A toy robot's hollow body splits at y = 0, and this front half carries the works; places are (x, z) in mm from the middle between the soles, with the front at −y. It takes a 23 speaker at (0, 25.9), face at y = −18.6; a 23.8 grille seated at −21.3, with 1.6 studs at x = ±8.3; round 5.9 keys at (16.9, 33.3) and (18.7, 23.1); an oblong key, 5 by 10, at (−15.1, 26.1); a 7.3 microphone boot at (−17.4, 35); and a board, front at −7.5, with screws at (−20.9, 22.5) and (12.4, 18.7). The rear half brings four 2 mm screws at (±12.7, 40.8) and (±27.7, 21.5), and between them the halves trap a neck 14 wide, ankle posts 9 by 7.2 at x = ±13 and soft 5.4 shoulder pegs at (±28, 36.5), rising 16.5° outward, that must hold a pose; 200,000 a year. The neck's front is at y = −11, and it hooks 2 mm outward under the top skin on both sides; each ankle post hooks 1.8 mm to front and rear from z = 11.2 up, and each peg carries a 6 mm bead that starts 2.7 mm in.

Nearly everything here faces forward or back, so the half is injection moulded in ABS and drawn along y. The parting runs through the middle of neck, ankles and shoulders, so each opening is a half trough and needs no slide.

The skin is 2 mm. Between grille and speaker a 1.3 mm floor remains, with a 12.8 × 17.2 mm sound opening and a hole for each stud. Sleeves guide the keys and end at y = −13.3, where they stop the keys' flanges. Three small holes lead sound to the microphone.

Six bosses, 4.5 mm across, have pilots of about 1.6 mm for the 2 mm screws. The shoulder sockets are bored 5.2 mm, so they squeeze the 5.4 mm pegs by 0.2 mm, and a funnel at each mouth lets a peg in. A rebate 1.3 mm deep along parts of the rim takes the rear half's tongue and keeps the seam flush.

The part in CadQuery (millimetres):

```python
"""Front torso."""

import math
import cadquery as cq

FRONT, REAR = -1, 1
SIDES = (-1, 1)
DRAFT, BOSS_DRAFT = 0.6, 1
WALL = 2.0  # the skin
THIN = 1.2  # inner mouldings
LIP, LIP_HIGH, LIP_PLAY = 0.9, 1.2, 0.1  # tongue and rebate along the partings
TRAP_PLAY = 0.15  # round what the two halves of a shell trap
BOSS_D = 4.5
PILOT_D = 1.6
SCREW_LONG, SCREW_SEAT, PILOT_SPARE = 8, 2.2, 0.6  # the length, the plastic under a head, and the room past a tip
STUD_HOLE = 1.75
NECK_X = 7
NECK_Y = (-11, 10)
PCB_T = 1.0
BELLY = [(8.1, 8, -1.5), (9.3, 16.5, -0.7), (11.4, 22.4, 0), (14.2, 26.4, 0), (18, 30.7, 0)]
CHEST = [BELLY[-1], (23.5, 30.45, 0.7), (29, 29.75, 1.6), (34.5, 28.55, 2.8), (40.1, 26.8, 4)]
YOKE = [CHEST[-1], (42.2, 22.5, 2), (42.85, 17, 0.7)]
TORSO_TOP = YOKE[-1][0]
NECK_UNDER = TORSO_TOP - WALL - TRAP_PLAY  # the top of the neck's hooks
TORSO_PLAN = {FRONT: (0.82, 2.2), REAR: (0.83, 3.2)}  # depth over half width, and fullness
TORSO_SHIFT = 3
TOP_SCREW, SIDE_SCREW = (12.7, 40.8), (27.7, 21.5)  # (x, z)
TORSO_LIPS = [(20, 32, 25.5, 32), (20, 32, 10, 17), (0, 6, 5, 12), (17.5, 22, 39, 45)]  # x and z spans
GRILLE_Z = 25.9
GRILLE_D = 23.8
GRILLE_SEAT = -21.3
GRILLE_HIGH = 5
GRILLE_STUD_X, GRILLE_FLOOR, SOUND_HOLE = 8.3, 1.3, (6.4, 8.6)
KEY_D, KEY_PLAY = 5.9, 0.15
SURROUND = [(-0.5, 0.85), (0.8, 1.6), (1.9, 1.65)]  # the bead round a key: depth under the chest, and width
KEY_CHEST = [(-19.6, 0.6, 0.24), (-20.2, 0.62, 0.03), (-21.5, -0.44, 0.07)]  # the chest at each key: y, and its slope along x and z
ROUND_KEYS = [(16.9, 33.3), (18.7, 23.1)]  # power and mode, (x, z)
RECORD_AT = (-15.1, GRILLE_Z + 0.2)
RECORD_INNER_R, RECORD_OUTER_X, RECORD_HALF, RECORD_CORNER = 13.15, -17.4, (4.2, 4.9), 1.5  # half height at the inner and outer side
KEY_FLANGE_T = 1.1
KEY_RIB = (1, 2)
KEY_FLOAT = 0.4  # between flange and guide, so that no key holds its switch down
MIC_HOLES, MIC_HOLE_Z = [(-19.9, 1.4), (-17.4, 1.1), (-14.9, 1.4)], 35.7  # (x, diameter)
MIC_AT = (-17.4, 35)
MIC_Y = -12.4
BOOT_D = 7.3
BOOT_LONG = 3.5
SPEAKER_Y = -18.6
SPEAKER_D = 23
SPEAKER_RIM = 1.7
BOARD_Y = -7.5  # its front
BOARD_SCREWS = [(-20.9, 22.5), (12.4, 18.7)]
SWITCH_H = 4.3
KEY_BACK = BOARD_Y - SWITCH_H
KEY_SEAT = KEY_BACK - KEY_FLANGE_T - KEY_FLOAT
SHOULDER = (28, 36.5)
SHOULDER_RISE = 16.5
PEG_D = 5.4
PEG_SQUEEZE = 0.2
PEG_LONG = 2.7
SOCKET_PAD = 9
BEAD_D = 6
BEAD_LAND = 0.4
SOCKET_LEAD = (0.6, 1)  # the funnel at the socket's mouth, under the arm's collar: width, depth
DECK_Z = 6
DECK_RISE = 0.19
ANKLE_X, ANKLE_Y, ANKLE_HOOK, ANKLE_Z, ANKLE_CAP = (8.5, 17.5), 3.6, 1.8, 11.2, 2.2  # the post that the torso traps
ANKLE_PAD = {FRONT: 5.4, REAR: 7.5}


def tan(degrees):
    return math.tan(math.radians(degrees))


def together(shapes):
    """Several shapes on one workplane."""
    return cq.Workplane().newObject(shapes)


def rod(d, start, end, draft=DRAFT):
    """A round boss or bore, d across at start, that widens by its draft toward end."""
    start = cq.Vector(start)
    way = cq.Vector(end) - start
    if draft:
        return cq.Solid.makeCone(d / 2, d / 2 + way.Length * tan(draft), way.Length, start, way)
    return cq.Solid.makeCylinder(d / 2, way.Length, start, way)


def pin(d, at, y0, y1, draft=DRAFT):
    """A rod along y at (x, z)."""
    return rod(d, (at[0], y0, at[1]), (at[0], y1, at[1]), draft)


def pilot(at, y, grip):
    """The hole for a tapping screw that goes so far into a boss that ends at y; it has its size half way along the thread."""
    return pin(PILOT_D - (grip + 2 * PILOT_SPARE) * tan(DRAFT), at, y - grip - PILOT_SPARE, y + 1)


def block(x, y, z, draft=DRAFT):
    """A box over three spans that widens by its draft from the first end of the y span to the second."""
    wide, high = abs(x[1] - x[0]), abs(z[1] - z[0])
    more = 2 * abs(y[1] - y[0]) * tan(draft)
    return (
        cq.Workplane("XZ", origin=(sum(x) / 2, y[0], sum(z) / 2))
        .rect(wide, high)
        .workplane(offset=y[0] - y[1])
        .rect(wide + more, high + more)
        .loft(ruled=True)
        .val()
    )


def half(side):
    """All that lies on one side of the parting."""
    return cq.Solid.makeBox(140, 70, 140, cq.Vector(-70, min(0, 70 * side), -20))


def span(s, values):
    """The values times s: on one side, or, with SIDES, so far to both."""
    return tuple(s * v for v in values)


def paired(shape):
    """The shape on the right, and on the left."""
    return [shape, shape.mirror("YZ")]


def torso_section(z, wide, deep, dip, side):
    """Half a rounded plan. It starts past the parting, which gives the draft."""
    n = TORSO_PLAN[side][1]
    b = deep + TORSO_SHIFT
    a = wide / (1 - (TORSO_SHIFT / b) ** n) ** (1 / n)
    points = []
    for k in range(17):
        c, s = math.cos(k * math.pi / 16), math.sin(k * math.pi / 16)
        r = (abs(c) ** n + abs(s) ** n) ** (-1 / n)
        depth = b * r * s - TORSO_SHIFT
        points.append(cq.Vector(a * r * c, side * depth, z - depth * tan(dip)))
    return cq.Wire.assembleEdges([
        cq.Edge.makeSpline(points, parameters=list(range(17))),
        cq.Edge.makeLine(points[-1], points[0]),
    ])


def torso_body(side, inset=0):
    """The half torso as a solid, so far inside its skin."""
    rows = BELLY + CHEST[1:] + YOKE[1:]
    corners = [cq.Vector(0, rows[0][0]), *(cq.Vector(a, z) for z, a, dip in rows), cq.Vector(0, rows[-1][0])]
    along = [(q - p).normalized() for p, q in zip(corners, corners[1:])]
    inward = [cq.Vector(-v.y, v.x) for v in along]
    sections = []
    for (z, a, dip), m, n in zip(rows, inward, inward[1:]):
        move = (m + n) * (inset / (1 + m.dot(n)))
        sections.append(torso_section(z + move.y, a + move.x, a * TORSO_PLAN[side][0] + move.x, dip, side))
    crease, edge = len(BELLY) - 1, len(BELLY) + len(CHEST) - 2
    lofts = [
        cq.Solid.makeLoft(sections[:crease + 1]),
        cq.Solid.makeLoft(sections[crease:edge + 1]),
        cq.Solid.makeLoft(sections[edge:], True),
    ]
    return cq.Workplane().union(together(lofts)).intersect(half(side))


def torso_screws():
    return [(s * x, z) for s in SIDES for x, z in (TOP_SCREW, SIDE_SCREW)]


def torso_lip(inner, outer, deep):
    def rim(inset):
        parting = torso_body(REAR, inset).faces("<Y").val()
        return cq.Workplane(obj=cq.Solid.extrudeLinear(parting, cq.Vector(0, -deep, 0)))

    more = 2 * (deep - LIP_HIGH)
    stretches = [
        cq.Workplane(origin=(s * (x0 + x1) / 2, 0, (z0 + z1) / 2))
        .box(x1 - x0 + more, 4 * deep, z1 - z0 + more)
        .val()
        for x0, x1, z0, z1 in TORSO_LIPS
        for s in SIDES
    ]
    return rim(outer).cut(rim(inner)).intersect(cq.Workplane().union(together(stretches)))


def shoulder_axis():
    return cq.Vector(math.cos(math.radians(SHOULDER_RISE)), 0, math.sin(math.radians(SHOULDER_RISE)))


def shoulder_rod(d, start, end):
    at = cq.Vector(SHOULDER[0], 0, SHOULDER[1])
    return paired(rod(d, at + shoulder_axis() * start, at + shoulder_axis() * end, 0))


def deck(x):
    """The height of a foot's top."""
    return DECK_Z + DECK_RISE * x


def torso_openings(side):
    """Room for the neck, the ankles with their hooks and the shoulder pegs."""
    play = TRAP_PLAY - 0.05
    neck = block(span(NECK_X + play, SIDES), (side * (abs(NECK_Y[side > 0]) + TRAP_PLAY), -side * 4), (NECK_UNDER - 2, TORSO_TOP + 30))
    x = ANKLE_X[0] - play, ANKLE_X[1] + play
    ankle = block(x, (side * (ANKLE_Y + TRAP_PLAY), -side), (-30, ANKLE_Z + 1))
    hook = block((x[0] - 0.2, x[1] + 0.2), (side * (ANKLE_Y + ANKLE_HOOK + 0.3), -side), (ANKLE_Z - play, ANKLE_Z + ANKLE_CAP + 0.4))
    bead = shoulder_rod(BEAD_D + 0.5, -PEG_LONG - BEAD_LAND - 0.8, 0.1 - PEG_LONG)
    r, (wide, deep) = (PEG_D - PEG_SQUEEZE) / 2, SOCKET_LEAD
    seam = cq.Vector(0, -side, 0)
    socket = (
        cq.Workplane(cq.Plane((SHOULDER[0], 0, SHOULDER[1]), seam, seam.cross(shoulder_axis())))
        .polyline([(0, -PEG_LONG - 0.1), (r, -PEG_LONG - 0.1), (r, -deep), (r + wide, 0), (r + wide, 3), (0, 3)])
        .close()
        .revolve(360, (0, 0, 0), (0, 1, 0))
        .val()
    )
    return [neck, *paired(ankle), *paired(hook), *paired(socket), *bead]


def torso_shell(side, fittings):
    """The hollow half with what stands in it, and the seats for arms and feet."""
    x0, x1, deep = ANKLE_X[0] - 1.3, ANKLE_X[1] + 1.3, ANKLE_PAD[side]
    pad = cq.Solid.makeLoft([
        cq.Wire.makePolygon(
            [cq.Vector(x0 + m, y, deck(x0 + m) + m), cq.Vector(x1 - m, y, deck(x1 - m) + m),
             cq.Vector(x1 - m, y, deck(x1) + 1.2), cq.Vector(x0 + m, y, deck(x0) + 1.8)],
            close=True,
        )
        for y, m in ((0, 0), (side * deep, deep * tan(DRAFT)))
    ], True)
    shoulder = cq.Location(cq.Vector(SHOULDER[0], 0, SHOULDER[1]), cq.Vector(0, 1, 0), -SHOULDER_RISE)
    socket_pad = block((0.05 - PEG_LONG, -1.2), (0, side * 16), span(SOCKET_PAD / 2, SIDES)).moved(shoulder)
    inside = (
        fittings
        .union(together(paired(block((x0, x1), (0, side * 20), (0, ANKLE_Z + 0.3)))))
        .union(together(paired(socket_pad)))
        .intersect(torso_body(side, 1.2))
    )
    return (
        torso_body(side)
        .cut(torso_body(side, WALL))
        .union(inside)
        .union(together(paired(pad)))
        .cut(together(torso_openings(side)))
    )


def record_outline(grow):
    """The record key about its switch, grown all round; its inner side follows the grille."""
    r, (near, far), corner = RECORD_INNER_R - grow, [h + grow for h in RECORD_HALF], RECORD_CORNER + grow
    x0, x1 = RECORD_OUTER_X - grow - RECORD_AT[0], -math.sqrt(r * r - near * near) - RECORD_AT[0]
    wire = (
        cq.Workplane()
        .moveTo(x0 + 0.3, -far)
        .lineTo(x1, -near)
        .threePointArc((-r - RECORD_AT[0], 0), (x1, near))
        .lineTo(x0 + 0.3, far)
        .threePointArc((x0, 0), (x0 + 0.3, -far))
        .close()
        .val()
    )
    key = cq.Face.makeFromWires(wire)
    return key.fillet2D(corner, cq.Workplane(obj=key).vertices("<X").vals()).outerWire()


def record_prism(grow, y0, y1, draft=DRAFT):
    """The record key's outline along y, widening from y0 to y1."""
    ends = ((y0, grow), (y1, grow + abs(y1 - y0) * tan(draft)))
    return cq.Solid.makeLoft([
        record_outline(g).moved(cq.Location(cq.Plane((RECORD_AT[0], y, RECORD_AT[1]), (1, 0, 0), (0, -1, 0))))
        for y, g in ends
    ], True)


def round_outline(grow):
    """A round key, grown all round."""
    return cq.Wire.makeCircle(KEY_D / 2 + grow, cq.Vector(0, 0, 0), cq.Vector(0, 0, 1))


def key_surrounds():
    """The bevelled beads round the keys, laid on the slope of the chest."""
    plans = [round_outline] * len(ROUND_KEYS) + [record_outline]
    beads = []
    for plan, (x, z), (y, across_x, across_z) in zip(plans, (*ROUND_KEYS, RECORD_AT), KEY_CHEST):
        lean = cq.Matrix([[1, 0, 0, x], [across_x, across_z, -1, y], [0, 1, 0, z], [0, 0, 0, 1]])
        beads.append(cq.Solid.makeLoft([
            plan(wide).moved(cq.Location(cq.Vector(0, 0, -depth))).transformGeometry(lean)
            for depth, wide in SURROUND
        ], True))
    return beads


def key_holes():
    front, seat, play = GRILLE_SEAT - GRILLE_HIGH, KEY_SEAT, KEY_PLAY
    holes = [record_prism(play - 0.04, front, BOARD_Y)]
    for x, z in ROUND_KEYS:
        holes.append(pin(KEY_D + 2 * play - 0.1, (x, z), front, seat + 0.1))
        holes.append(block((x - KEY_D / 2 - 1.6, x), (seat - KEY_RIB[1] - 0.3, seat + 0.1), (z - KEY_RIB[0] / 2 - play, z + KEY_RIB[0] / 2 + play), BOSS_DRAFT))
    return holes


def speaker_seat():
    return [pin(SPEAKER_D + 0.3, (0, GRILLE_Z), SPEAKER_Y, BOARD_Y, BOSS_DRAFT),
            pin(SPEAKER_D - 2 * SPEAKER_RIM, (0, GRILLE_Z), GRILLE_SEAT + GRILLE_FLOOR, SPEAKER_Y + 1, 0)]


def grille_recess():
    return pin(GRILLE_D + 0.25, (0, GRILLE_Z), GRILLE_SEAT, -40)


fittings = (
    cq.Workplane()
    .union(together([pin(BOSS_D, at, 0, -30) for at in torso_screws()]))
    .union(together([pin(BOSS_D, at, BOARD_Y, -30, BOSS_DRAFT) for at in BOARD_SCREWS]))
    .union(pin(SPEAKER_D + 2 * THIN + 0.2, (0, GRILLE_Z), SPEAKER_Y + 1.6, -30, BOSS_DRAFT))
    .union(together([pin(KEY_D + 2 * THIN + 0.2, at, KEY_SEAT, -30, BOSS_DRAFT) for at in ROUND_KEYS]))
    .union(record_prism(THIN + 0.1, KEY_SEAT, -30, BOSS_DRAFT))
    .union(pin(BOOT_D + 2, MIC_AT, MIC_Y + BOOT_LONG - 0.5, -30, BOSS_DRAFT))
    .cut(pin(BOOT_D - 1.7, MIC_AT, -30, MIC_Y + 1, BOSS_DRAFT))  # the sound's way to the microphone
)

sound_hole = (
    cq.Workplane("XZ", origin=(0, SPEAKER_Y, GRILLE_Z))
    .rect(2 * SOUND_HOLE[0], 2 * SOUND_HOLE[1])
    .extrude(30 + SPEAKER_Y)
    .edges("|Y")
    .fillet(4.5)
)

torso = (
    torso_shell(FRONT, fittings)
    .union(together(key_surrounds()))
    .cut(grille_recess())
    .cut(together(speaker_seat()))
    .cut(pin(BOOT_D - 0.15, MIC_AT, MIC_Y, BOARD_Y))
    .cut(together([pilot(at, 0, SCREW_LONG - SCREW_SEAT) for at in torso_screws()]))
    .cut(together([pilot(at, BOARD_Y, SCREW_LONG - PCB_T) for at in BOARD_SCREWS]))
    .cut(together(key_holes()))
    .cut(sound_hole)
    .cut(together([pin(STUD_HOLE, (s * GRILLE_STUD_X, GRILLE_Z), -30, SPEAKER_Y, 0) for s in SIDES]))
    .cut(together([pin(d, (x, MIC_HOLE_Z), -30, MIC_Y + 0.5, 0) for x, d in MIC_HOLES]))
    .cut(torso_lip(WALL + 0.5, WALL - LIP - LIP_PLAY - 0.05, LIP_HIGH + LIP_PLAY))
)

result = torso
```
